Plugs, cables and the front of a motor at the back of a robot's elbow need a cover against dust and spatter, 3,000 a year. It sits on a flat plate bounded by R76 about the roll axis and R43 about points 100 mm to the right, 30 mm up and down, with M4 threads at 42 left, 38 up and down, and at 52 right, 52 up and down. A motor with a 60 mm wide body comes out backward 90 mm right of the roll axis, with a rubber collar to fill the gap round it; a 54 mm pipe comes out on the roll axis, and its flange is screwed to the cover 46 mm behind the plate by four M4 on 66 mm; an 18 mm harness enters from below at 100 mm right, its middle 11 mm behind the plate, and the motor's leads leave on the right side, 23 mm below the axis, in a grommet for a 14 mm notch.

This is a deep dish that carries little, and at 3,000 a year it suits die casting in A380. The wall is 2.5 mm, the sides have 3° of draft, and the outer edge is rounded by 13 mm. It follows the plate's outline and is 46 mm deep, as the pipe's flange asks.

The back has two windows. The one for the pipe is 56 mm, which leaves about 1 mm all round. The motor's is 68 mm square, which leaves 4 mm a side for the rubber collar.

Both cable openings are notches in the rim, 24 and 14 mm wide inside and slightly wider at the rim. They form without slides in the die, and the hood can be put on over cables that are already in place. The larger notch leaves about 3 mm on each side of the harness and 6 mm behind it, which is filled with putty once the hood is on.

The four fixing screws stand in deep wells with their seats 3 mm above the rim, so short screws do. Round the pipe's window, small bosses inside lengthen the M4 threads from 2.5 to 7.5 mm.

CAD program (build123d, mm):

```python
"""Elbow hood. Its rim lies on the plate at z = 0, and z points backward; x points left and y down, with the roll axis at (0, -200).
HEAD_OUTLINE, HOOD_HOLES and the single places give left and up, with the roll axis at (0, 200); flipped() turns such points over.
HOOD_WINDOW and PIPE_HOLES lie about their own middles; GROMMET_NOTCH gives down from the grommet's place and backward from the plate."""

import math
from collections import namedtuple
from build123d import *

def ring(circle, count, first=0, about=(0, 0)):
    """Points spaced evenly on a bolt circle."""
    turns = [math.radians(first + 360 * k / count) for k in range(count)]
    return [(about[0] + circle / 2 * math.cos(t), about[1] + circle / 2 * math.sin(t)) for t in turns]


def oblong(u0, u1, v0, v1, r):
    """The corner circles of a rounded rectangle."""
    return [(u1 - r, v0 + r, r), (u1 - r, v1 - r, r), (u0 + r, v1 - r, r), (u0 + r, v0 + r, r)]


def inset(corners, by):
    return [(u, v, r - by) for u, v, r in corners]


def steps(start, *lands):
    """A stepped profile of (diameter, level) points, from lands given as (diameter, end)."""
    starts = [start, *(end for _, end in lands)]
    return [point for (d, end), begin in zip(lands, starts) for point in ((d, begin), (d, end))]


Flat = namedtuple("Flat", "side span level")
Pocket = namedtuple("Pocket", "side corners top floor fitted", defaults=(False,))
Drill = namedtuple("Drill", "side points d top floor reamed", defaults=(False,))
Tap = namedtuple("Tap", "side points d top depth")
Gear = namedtuple("Gear", "module teeth start end")
ELBOW_RISE = 200
ORIGIN = (0, 0)
STOCK = 3
PITCH = {3: 0.5, 4: 0.7, 5: 0.8, 6: 1, 8: 1.25, 10: 1.5, 12: 1.75, 16: 2}
TAP_DRILL = {3: 2.5, 4: 3.3, 5: 4.2, 6: 5, 8: 6.8, 10: 8.5, 12: 10.2, 16: 14}
COVER_WALL, COVER_DRAFT, COVER_SEAT = 2.5, 3, 3
ROLL_AT = (0, ELBOW_RISE)
ROLL_GEAR, ROLL_PINION = Gear(1.5, 72, 123.5, 139), Gear(1.5, 48, 123, 131)  # their centre distance sets the motor's place
ROLL_DRIVE_AT = (-ROLL_GEAR.module * (ROLL_GEAR.teeth + ROLL_PINION.teeth) / 2, ELBOW_RISE)
HEAD_OUTLINE = [(*ROLL_AT, 76), (-100, 230, 43), (-100, 170, 43)]
HOOD_END = 60
PLATE_BACK = 106
LEAD_WAY = (-100, 153)
HOOD_HOLES = [(42, 238), (42, 162), (-52, 252), (-52, 148)]
HOOD_WINDOW, HOOD_NOTCH = oblong(-34, 34, -34, 34, 18), 24
GROMMET_AT = (-141.3, 177)
GROMMET_NOTCH = [(0, 9, 7), (0, -9, 8)]
PIPE_HOLES = ring(66, 4, 45)
AXES = {"X": Vector(1, 0, 0), "Y": Vector(0, 1, 0), "Z": Vector(0, 0, 1)}
SKETCH = {"X": Plane.YZ, "Y": Plane.XZ, "Z": Plane.XY}
CUT = Mode.SUBTRACT


def sign(side):
    return -1 if side[0] == "-" else 1


def way(side):
    return AXES[side[-1]] * sign(side)


def spot(side, point, level):
    """The place of a point on the face at that level."""
    coordinates = list(point)
    coordinates.insert("XYZ".index(side[-1]), level)
    return Vector(*coordinates)


def at(side, point, level, turn=0):
    """A frame on a face, with z the way that the face looks."""
    return Plane(spot(side, point, level), x_dir=SKETCH[side[-1]].x_dir, z_dir=way(side)).location * Rot(0, 0, turn)


def shifted(points, by):
    return [(u + by[0], v + by[1], *rest) for u, v, *rest in points]


def tangents(corners):
    """The straight runs between corner circles that go round anticlockwise; a negative radius is a hollow corner."""
    runs = []
    for (u0, v0, r0), (u1, v1, r1) in zip(corners, [*corners[1:], corners[0]]):
        out = math.atan2(v1 - v0, u1 - u0) - math.acos((r0 - r1) / math.hypot(u1 - u0, v1 - v0))
        runs.append(((u0 + r0 * math.cos(out), v0 + r0 * math.sin(out)), (u1 + r1 * math.cos(out), v1 + r1 * math.sin(out))))
    return runs


def outline(corners):
    """The sketch of arcs and tangents round corner circles."""
    if len(corners) == 1:
        return Face(Wire.make_circle(corners[0][2], Plane((*corners[0][:2], 0))))
    runs, edges = tangents(corners), []
    for (start, end), (after, _) in zip(runs, [*runs[1:], runs[0]]):
        edges += [Edge.make_line(start, end), Edge.make_tangent_arc(end, Vector(end) - Vector(start), after)]
    return Face(Wire(edges))


def disc(d, about=ORIGIN):
    return [(*about, d / 2)]


def pad(corners, axis, start, end, draft=0, edge=0, mode=Mode.ADD):
    """Extrudes an outline from one level to another, drafted toward its end and rounded there."""
    plane = SKETCH[axis[-1]]
    with BuildPart(mode=Mode.PRIVATE) as block:
        extrude(outline(corners), abs(end - start), dir=(0, 0, 1), taper=draft)
        if edge:
            fillet(block.faces().sort_by(Axis.Z)[-1].edges(), edge)
    forward = (end - start) * plane.z_dir.dot(AXES[axis[-1]]) > 0
    add(Pos(spot(axis, ORIGIN, start)) * plane.location * (block.part if forward else block.part.mirror(Plane.XY)), mode=mode)


def spun(profile, axis="Z", about=ORIGIN, mode=Mode.ADD):
    """Revolves a closed profile of (diameter, level) points."""
    points = [spot(axis, (about[0] + d / 2, about[1]), level) for d, level in profile]
    points = [p for p, q in zip(points, [*points[1:], points[0]]) if (p - q).length > 1e-6]
    revolve(Face(Wire.make_polygon(points)), Axis(spot(axis, about, 0), AXES[axis[-1]]), mode=mode)


def solid(profile):
    """Closes a profile on its axis."""
    return [(0, profile[0][1]), *profile, (0, profile[-1][1])]


def drill_point(d):
    return d / 2 / math.tan(math.radians(70))


def tap_drill_depth(hole):
    return hole.depth + 2.5 * PITCH[hole.d]


def machine(*features):
    """Cuts faces, pockets, bores and holes."""
    for f in features:
        s = sign(f.side)
        if isinstance(f, Flat):
            pad(oblong(*f.span, 1), f.side, f.level, f.level + s * 4 * STOCK, mode=CUT)
            continue
        if isinstance(f, Pocket):
            pad(f.corners, f.side, f.floor, f.top, mode=CUT)
            continue
        if isinstance(f, Tap):
            core, deep = TAP_DRILL[f.d], tap_drill_depth(f)
            profile = [(0, -deep - drill_point(core)), *steps(-deep, (core, -f.depth), (f.d, 0)), (0, 0)]
        elif isinstance(f, Drill):
            deep = abs(f.top - f.floor)
            profile = [(0, -deep - drill_point(f.d)), *steps(-deep, (f.d, 0)), (0, 0)]
        else:
            deep = abs(f.top - f.floor)
            profile = [(f.island, -deep), (f.d, -deep), (f.d, -f.lead), (f.d + 2 * f.lead, 0), (f.island, 0)]
        with BuildPart(mode=Mode.PRIVATE) as tool:
            spun(profile)
        with Locations(*[at(f.side, point, f.top, 17) for point in f.points]):
            add(tool.part, mode=CUT)


Cover = namedtuple("Cover", "corners depth edge screws windows", defaults=((),))


def flipped(points):
    """The same outline seen from its other side."""
    return [(u, -v, *rest) for u, v, *rest in reversed(points)]


HOOD = Cover(flipped(HEAD_OUTLINE), PLATE_BACK - HOOD_END, 13, flipped(HOOD_HOLES),
             [flipped(w) for w in (disc(56, ROLL_AT), shifted(HOOD_WINDOW, ROLL_DRIVE_AT))])
HOOD_TAPS = Tap("+Z", flipped(shifted(PIPE_HOLES, ROLL_AT)), 4, HOOD.depth, 10)


def cover_outside(cover):
    """What the cavity forms: the crown, the screws' wells and the windows."""
    with BuildPart() as outside:
        pad(cover.corners, "Z", 0, cover.depth, COVER_DRAFT, cover.edge)
        flare = 2 * cover.depth * math.tan(math.radians(COVER_DRAFT))
        for point in cover.screws:
            spun(solid([(4.6, 0), (5, COVER_SEAT), (8, COVER_SEAT), (8 + flare, cover.depth + COVER_SEAT)]), about=point, mode=CUT)
        for window in cover.windows:
            pad(window, "Z", cover.depth, cover.depth - COVER_WALL, 5, mode=CUT)
    return outside.part


def cover_room(cover):
    """What the core forms."""
    with BuildPart() as room:
        top = cover.depth - COVER_WALL
        pad(inset(cover.corners, COVER_WALL), "Z", 0, top, COVER_DRAFT, cover.edge - COVER_WALL)
        flare = 2 * cover.depth * math.tan(math.radians(COVER_DRAFT))
        for point in cover.screws:
            spun(solid([(12.5, 0), (12.5 + flare, cover.depth)]), about=point, mode=CUT)
        if cover is HOOD:
            for point in HOOD_TAPS.points:
                spun(solid([(8, top - 5), (9, top)]), about=point, mode=CUT)
            u, r = LEAD_WAY[0], HOOD_NOTCH / 2
            pad([(u, 14, r), (u, -14, r + 2)], "Y", -138, -120)  # the harness comes in from below
            pad(shifted(GROMMET_NOTCH, (-GROMMET_AT[1], 0)), "X", GROMMET_AT[0] - 6, GROMMET_AT[0] + 6)
            split(bisect_by=Plane.XY)
    return room.part


def make_cover(cover):
    with BuildPart() as shell:
        add(cover_outside(cover))
        add(cover_room(cover), mode=CUT)
    return shell.part


with BuildPart() as hood:
    add(make_cover(HOOD))
    machine(HOOD_TAPS)

result = hood.part
```
